Between the roof of a street sweeper and its sensor boom there is a gap of 98 mm, crossed by cables, a warning sounder and four posts. Close it with a round cover.

The posts carry the boom, so your part carries only itself and the wind. They stand at 45° to the machine's axes, and their outer sides reach 110 mm from the centre. The boom's round hub above has a radius of 122 mm, and the cover should stay under it.

The sounder must be heard all round, and the lidar's warmth must get out. Rain will get in, and it has to leave again. The roof below is flat there, and the cover is bonded to it. The cables come up through the roof 67 mm behind the centre, in a rubber grommet whose lip stands 2 mm high. The cover is seen by everyone, in white. 100 a year.

A cylinder this size can be rolled from one strip, so I laser-cut it flat with all its openings. Aluminium 5052 rolls without cracking and doesn't rust behind a chipped edge. At 2 mm it holds its round shape without ribs.

The outside is 225 mm. That leaves an inner radius of 110.5, just clear of the posts, and an outer one of 112.5, well under the hub. The height is 97 mm, 1 mm less than the gap, which leaves room for the paint and the glue line. At the full 98 mm the drum would lift the boom off its posts.

Sound and warm air pass through slots of 13 by 3 mm, in four fields of 24. The fields lie between the posts, so no post blocks them. Narrow slots keep fingers and most rain out. Under each field a notch 13 mm wide and 6.5 mm high, open at the lower edge, lets water drain straight off the roof. The grommet's lip is only 2 mm high: with a closed slot that began 3.5 mm above the roof, the water would run down along the cables into the machine before it reached the drain. The glue must leave the four notches free.

The strip's ends meet with a 0.4 mm gap. This seam lies at a post's angle, midway between two fields, where no slot weakens the edge.

The model, in CadQuery:

```python
"""Drum. It stands on the roof at z = 0. Its x axis runs through the seam and a post, so it is fitted turned by 135 degrees from the machine's axes."""

import math
import cadquery as cq

CREST_Z = 1466
DRUM_D, DRUM_T, DRUM_SEAM, DRUM_SLOT = 225, 2, 0.4, (13, 3)
BOOM_Z = 1564
DRUM_DRAIN = (13, 6.5)  # wide, high
DRUM_PLAY = 1  # room for paint and the glue line, so that the posts carry the boom


def drum_slots():
    """Vent slots on the unrolled drum (along, up), in four fields, each over a drain."""
    girth = math.pi * (DRUM_D - DRUM_T)
    return [(girth * (field + 0.5) / 4 + 22 * (k - (count - 1) / 2), 45 + 8 * row) for field in range(4) for row, count in enumerate((4, 5, 6, 5, 4)) for k in range(count)]


high = BOOM_Z - CREST_Z - DRUM_PLAY
seam = cq.Workplane("XY").box(DRUM_D, DRUM_SEAM, high, centered=(False, True, False))
slots = (
    cq.Workplane("XY")
    .pushPoints(
        [
            cq.Location((0, 0, 0), (0, 0, 1), math.degrees(2 * along / (DRUM_D - DRUM_T))) * cq.Location((DRUM_D / 2, 0, up))
            for along, up in drum_slots()
        ]
    )
    .box(10, *DRUM_SLOT, combine=False)
)
# drains, open at the lower edge; keep them free of glue
drains = (
    cq.Workplane("XY")
    .polarArray(DRUM_D / 2, 45, 360, 4)
    .box(10, DRUM_DRAIN[0], 2 * DRUM_DRAIN[1], combine=False)
)

result = (
    cq.Workplane("XY")
    .circle(DRUM_D / 2)
    .circle(DRUM_D / 2 - DRUM_T)
    .extrude(high)
    .cut(seam)
    .cut(slots)
    .cut(drains)
)
```
